A servo motor needs a front end that bolts it to a robot joint and carries its front bearing; 10,000 are needed a year. All positions are from the mounting face and the shaft axis. The joint has an 82.5 mm bore and four M8 threads on a 145 mm circle at 45°, screwed from behind. The bearing is 62 mm across and 14 wide, starts 12.5 mm behind the face and carries 755 N across and 98 N along. A ring with four M3 screws on a 71 mm circle at 45° clamps it from behind. A seal housing 76 mm across, with a 54 mm spigot, sits 5.5 mm behind the face on four M3 screws on a 68 mm circle at 45°. The motor's frame starts 14 mm behind the face, with a 118 mm recess 6 mm deep and four M6 threads on a 132 mm circle at 60°. Oil wets the front, wash water the outside.

Three round fits must run true to one bearing, and the rest is bosses and flat faces, so I die-cast it in A380 and turn only the seats and joint faces. It is 130 mm square, which leaves about 10 mm from each M8 centre to the rounded corner, and 8 mm thick under the screw heads.

The bearing bore is 13.8 mm deep for a 14 mm bearing, so the ring nips the bearing and not the casting. A shoulder in front takes forward thrust. Eight ribs tie the bearing boss to the rear spigot across a web 4.5 mm thick, and pockets in the back keep thick places from turning porous.

The M3 holes from both sides are blind and share four bosses, so oil has no way through along a screw. The rear spigot, 117.9 mm, carries an O-ring groove. The M6 heads are sunk 7 mm to lie below the mounting face. Machined faces stay free of paint.

CAD program (build123d, mm):

```python
"""Flange."""

from functools import cache
from math import acos, cos, radians, sin, sqrt, tan
from build123d import *

STOCK = 0.5  # left on cast faces that are machined
LEAD = 0.5  # lead-in chamfers
EDGE_BREAK = 0.3  # on cut edges that a hand meets
SLIP, FRAME_SLIP = 0.04, 0.1  # off the diameter of a small spigot, and of those in the frame
GLAND_W = 2.1
GLAND_DEPTH = 1.15
CLEAR = {2: 2.4, 2.5: 2.9, 3: 3.4, 4: 4.5, 6: 6.6, 8: 9}  # ISO 273 medium
PILOT_PIN = (2.4, 2.2, 6.5)  # cores the start of a hole that is drilled for M3
PITCH = {2: 0.4, 2.5: 0.45, 3: 0.5, 4: 0.7, 6: 1, 8: 1.25}
SIDE, CORNER_R, FLANGE_T, FLANGE_PAD, FLANGE_DRAFT = 130, 22, 12, 14, 1
BOLT_CIRCLE, BOLT_HOLE = 145, 9  # for M8
PILOT_D, PILOT_H = 82.5, 2.5  # h7, for the seat that the robot's maker bores in its joint casting
RELIEF_D, RELIEF_DEPTH, RING_D, RING_DEPTH = 89, 1.2, 112, 0.5
NOSE_BORE, NOSE_DEPTH = 77, 5.5
TIE_CIRCLE, TIE_ANGLE, TIE_SINK_D, TIE_SINK = 132, 60, 12, 7
DIMPLE_CIRCLE, DIMPLE_ANGLE, DIMPLE_D, DIMPLE_DEPTH = 147, 37, 2.5, 0.8
SPIGOT_D, SPIGOT_L = 118, 5.5
FLANGE_WEB, FLANGE_RIB, FLANGE_RIBS = 5, 3.6, 8
FLANGE_RIM, FLANGE_CORE, CORE_CLEAR, CORE_R = 2.2, (-25.5, 37), 0.8, 2
CORNER_T = 8  # under the heads of the mounting screws
NOSE_CIRCLE = 68
HUB_D = 54
NOSE_TAP = 8.5
FRONT_BEARING, FRONT_BEARING_AT = (35, 62, 14, 43.5), -12.5
RETAINER_CIRCLE = 71
RETAINER_TAP = 7.8
NIP = 0.2
LAND = 39
DRUM_R = 62.6
ROOM_R = 56
FRONT_BEARING_END = FRONT_BEARING_AT - FRONT_BEARING[2]


def polar(r, angle):
    return (r * cos(radians(angle)), r * sin(radians(angle)))


def circle_of(d, count, first):
    return [polar(d / 2, first + k * 360 / count) for k in range(count)]


def turned(points, angle):
    c, s = polar(1, angle)
    return [(x * c - y * s, x * s + y * c, *r) for x, y, *r in points]


def mirrored(half):
    """A whole outline from its right half, given from bottom to top."""
    return half + [(-x, y, *r) for x, y, *r in reversed(half)]


def square(w, h, r):
    return mirrored([(w / 2, -h / 2, r), (w / 2, h / 2, r)])


def outline(points):
    """The face inside a list of corners, which are rounded where they have a radius."""
    edges, ends = [], []
    for before, (x, y, *r), after in zip([points[-1], *points], points, [*points[1:], points[0]]):
        corner = Vector(x, y)
        if r and r[0]:
            back, on = ((Vector(*p[:2]) - corner).normalized() for p in (before, after))
            half = acos(back.dot(on)) / 2
            start, end = (corner + way * (r[0] / tan(half)) for way in (back, on))
            edges.append(Edge.make_three_point_arc(start, corner + (back + on).normalized() * (r[0] / sin(half) - r[0]), end))
            ends.append((start, end))
        else:
            ends.append((corner, corner))
    edges += [Edge.make_line(a[1], b[0]) for a, b in zip(ends, [*ends[1:], ends[0]]) if (a[1] - b[0]).length > 1e-6]
    face = Face(Wire(edges))
    return face if face.normal_at().Z > 0 else -face


def section(profile):
    """Half a section through the z axis, to be revolved."""
    return Plane.XZ * outline(profile)


def drafted(shape, start, end, angle):
    """An outline drawn from one height to another, narrowing by the draft angle."""
    face = outline(shape) if isinstance(shape, list) else shape.face()
    solid = Solid.extrude_taper(face, (0, 0, abs(end - start)), angle)
    return (solid if end > start else solid.mirror(Plane.XY)).moved(Pos(0, 0, start))


def rod(d, start, end, d_end=None):
    """A cylinder or cone on the z axis between two heights."""
    plane = Plane((0, 0, start), z_dir=(0, 0, end - start))
    return Solid.make_cone(d / 2, d_end / 2, abs(end - start), plane) if d_end else Solid.make_cylinder(d / 2, abs(end - start), plane)


def tube(outer, inner, start, end, edge=0):
    """The profile of a ring, with its edges broken."""
    o, i = outer / 2, inner / 2
    if not edge:
        return [(i, start), (o, start), (o, end), (i, end)]
    return [(i + edge, start), (o - edge, start), (o, start + edge), (o, end - edge), (o - edge, end), (i + edge, end), (i, end - edge), (i, start + edge)]


def gland(d, middle):
    """The profile of an O-ring groove in a spigot."""
    return tube(d + 2, d - 2 * GLAND_DEPTH, middle - GLAND_W / 2, middle + GLAND_W / 2)


def drill_depth(size, depth):
    """To the full diameter of the drill under a blind thread."""
    return depth + 2 * PITCH[size]


def tapped(size, depth, face=0, way=-1):
    """A blind tapped hole, plain at its major diameter, and the drilled hole under it."""
    core, deep = (size - PITCH[size]) / 2, drill_depth(size, depth)
    profile = [(0, 0), (size / 2, 0), (size / 2, depth), (core, depth), (core, deep), (0, deep + core * tan(radians(20)))]
    return Solid.revolve(section([(r, face + way * z) for r, z in profile]), 360, Axis.Z)


def pilot_pin(face, way):
    root, tip, length = PILOT_PIN
    return rod(root, face, face + way * length, tip)


BOLTS = circle_of(BOLT_CIRCLE, 4, 45)
TIES = circle_of(TIE_CIRCLE, 4, TIE_ANGLE)
DIMPLES = circle_of(DIMPLE_CIRCLE, 4, DIMPLE_ANGLE)
NOSE_SCREWS = circle_of(NOSE_CIRCLE, 4, 45)
RETAINER_SCREWS = circle_of(RETAINER_CIRCLE, 4, 45)
QUARTERS = (0, 90, 180, 270)


def cross(half, r):
    """The outline of the pad that the frame sits on: a square with notched corners."""
    foot = sqrt(r**2 - LAND**2)
    return [p for a in QUARTERS for p in turned([(foot, -LAND, 1), (half, -LAND, 1), (half, LAND, 1), (foot, LAND, 1)], a)]


FLANGE_FACE = [(PILOT_D / 2 - LEAD, PILOT_H), (PILOT_D / 2, PILOT_H - LEAD), (PILOT_D / 2, -RING_DEPTH)]
FLANGE_NOSE = [(NOSE_BORE / 2 + LEAD, PILOT_H), (NOSE_BORE / 2, PILOT_H - LEAD), (NOSE_BORE / 2, -NOSE_DEPTH),
               (HUB_D / 2 + LEAD, -NOSE_DEPTH), (HUB_D / 2, -NOSE_DEPTH - LEAD), (HUB_D / 2, FRONT_BEARING_AT - 1)]
BOSS_END = FRONT_BEARING_END + NIP
FLANGE_SEAT = [(FRONT_BEARING[1] / 2 + LEAD, BOSS_END), (FRONT_BEARING[1] / 2, BOSS_END + LEAD), (FRONT_BEARING[1] / 2, FRONT_BEARING_AT), (HUB_D / 2 - 1, FRONT_BEARING_AT)]


def spigot(d, face, length):
    """The turned profile of a spigot, from its tip to its root; the length has a sign."""
    r, lead = (d - (FRAME_SLIP if d == SPIGOT_D else SLIP)) / 2, LEAD if length > 0 else -LEAD
    return [(r - LEAD, face + length), (r, face + length - lead), (r, face)]


def core_out(start, end, outer):
    """A pocket between the spigot and a straight wall, which takes metal out of a thick place; start and end are its y."""
    with BuildSketch() as pocket:
        add(outline([(0, start), (outer, start), (outer, end), (0, end)]))
        Circle(SPIGOT_D / 2 + CORE_CLEAR, mode=Mode.SUBTRACT)
        fillet(pocket.vertices(), CORE_R)
    return pocket.sketch


def flange_cores():
    """Pockets in the flange's back: under the frame, and a recess round each mounting screw."""
    rim, near = SIDE / 2 - FLANGE_RIM, LAND + 0.8
    foot = sqrt(DRUM_R**2 - LAND**2) + 0.4
    corner = [(foot, near, 2), (rim, near, 1.5), (rim, rim, CORNER_R - FLANGE_RIM), (near, rim, 1.5), (near, foot, 2)]
    pockets = [Rot(0, 0, a) * drafted(core_out(*FLANGE_CORE, rim), -FLANGE_PAD - STOCK, -FLANGE_WEB - 1, 2.5) for a in QUARTERS]
    return pockets + [drafted(turned(corner, a), -FLANGE_T, -CORNER_T, 5) for a in QUARTERS]


@cache
def flange_casting():
    pilot, nose, hub, seat, ring = PILOT_D / 2 + STOCK, NOSE_BORE / 2 - STOCK, HUB_D / 2 - STOCK, FRONT_BEARING[1] / 2 - STOCK, SPIGOT_D / 2 + STOCK
    pad, tip, boss, under = -FLANGE_PAD - STOCK, -FLANGE_PAD - SPIGOT_L, BOSS_END - STOCK, -NOSE_DEPTH - 4.5
    with BuildPart() as casting:
        add(drafted(square(SIDE, SIDE, CORNER_R), -FLANGE_T, STOCK, FLANGE_DRAFT))
        add(drafted(cross(SIDE / 2, DRUM_R), -FLANGE_T, pad, 1))
        add(rod(2 * ring + 0.2, pad, tip, 2 * ring))
        revolve(section([(0, -FLANGE_WEB), (ROOM_R - 0.2, -FLANGE_WEB, 1), (ROOM_R + 0.3, tip), (0, tip)]), Axis.Z, mode=Mode.SUBTRACT)
        revolve(section([(0, -FLANGE_WEB + 1), (pilot + 2.5, -FLANGE_WEB + 1), (pilot + 1.5, under, 2), (seat + 5.5, under, 1.5), (seat + 5, boss), (0, boss)]), Axis.Z)
        with PolarLocations((NOSE_CIRCLE / 2 + ROOM_R) / 2, FLANGE_RIBS, 180 / FLANGE_RIBS):
            add(drafted(square(ROOM_R - NOSE_CIRCLE / 2 + 2, FLANGE_RIB, 0), -FLANGE_WEB + 1, pad - 1.5, 2))
        add(flange_cores(), mode=Mode.SUBTRACT)
        with PolarLocations((NOSE_CIRCLE + RETAINER_CIRCLE) / 4, 4, 45):
            add(rod(10, under + 1, boss, 9))
        with Locations(*NOSE_SCREWS):
            add(pilot_pin(STOCK - NOSE_DEPTH, -1), mode=Mode.SUBTRACT)
        with Locations(*RETAINER_SCREWS):
            add(pilot_pin(boss, 1), mode=Mode.SUBTRACT)
        revolve(section([(0, STOCK), (RING_D / 2 + 0.1, STOCK), (RING_D / 2 - 0.1, -RING_DEPTH), (RELIEF_D / 2 + 0.1, -RING_DEPTH), (RELIEF_D / 2, -RELIEF_DEPTH), (0, -RELIEF_DEPTH)]), Axis.Z, mode=Mode.SUBTRACT)
        add(rod(2 * pilot + 0.2, -RELIEF_DEPTH, PILOT_H + STOCK, 2 * pilot))
        revolve(section([(0, PILOT_H + STOCK), (nose + 0.1, PILOT_H + STOCK), (nose - 0.2, STOCK - NOSE_DEPTH, 0.8), (hub + 0.1, STOCK - NOSE_DEPTH), (hub - 0.2, FRONT_BEARING_AT - STOCK),
                         (seat - 0.3, FRONT_BEARING_AT - STOCK, 0.8), (seat + 0.2, boss), (0, boss)]), Axis.Z, mode=Mode.SUBTRACT)
        with Locations(*BOLTS):
            add(rod(BOLT_HOLE - 0.5, STOCK, -FLANGE_T, BOLT_HOLE - 1.4), mode=Mode.SUBTRACT)
        with Locations(*TIES):
            add(rod(TIE_SINK_D - 0.7, STOCK, STOCK - TIE_SINK, TIE_SINK_D - 1.4), mode=Mode.SUBTRACT)
    return casting.part


with BuildPart() as flange:
    add(flange_casting())
    revolve(section([(0, PILOT_H), *FLANGE_FACE, (RELIEF_D / 2, -RING_DEPTH), (RELIEF_D / 2, 0), (SIDE, 0), (SIDE, 9), (0, 9)]), Axis.Z, mode=Mode.SUBTRACT)
    revolve(section([(0, PILOT_H), *FLANGE_NOSE, (0, FLANGE_NOSE[-1][1])]), Axis.Z, mode=Mode.SUBTRACT)
    revolve(section([(0, FRONT_BEARING_AT), *FLANGE_SEAT[::-1], (PILOT_D / 2, BOSS_END), (PILOT_D / 2, BOSS_END - 1), (0, BOSS_END - 1)]), Axis.Z, mode=Mode.SUBTRACT)
    revolve(section([*spigot(SPIGOT_D, -FLANGE_PAD, -SPIGOT_L), (SIDE, -FLANGE_PAD), (SIDE, -FLANGE_PAD - SPIGOT_L)]), Axis.Z, mode=Mode.SUBTRACT)
    revolve(section(gland(SPIGOT_D, -FLANGE_PAD - SPIGOT_L / 2)), Axis.Z, mode=Mode.SUBTRACT)
    with Locations(*BOLTS):
        Hole(BOLT_HOLE / 2)
    with Locations(*TIES):
        CounterBoreHole(CLEAR[6] / 2, TIE_SINK_D / 2, TIE_SINK)
    face_edges = flange.edges().filter_by_position(Axis.Z, -0.1, 0.1)
    chamfer(face_edges.filter_by(lambda edge: edge.center().length > RING_D / 2 + 1), EDGE_BREAK)  # the rim of the mounting face and the mouths of its holes
    with Locations(*NOSE_SCREWS):
        add(tapped(3, NOSE_TAP, -NOSE_DEPTH), mode=Mode.SUBTRACT)  # blind, so no oil gets in along a screw
    with Locations(*RETAINER_SCREWS):
        add(tapped(3, RETAINER_TAP, BOSS_END, 1), mode=Mode.SUBTRACT)
    with Locations(*DIMPLES):
        Hole(DIMPLE_D / 2, DIMPLE_DEPTH)

result = flange.part
```
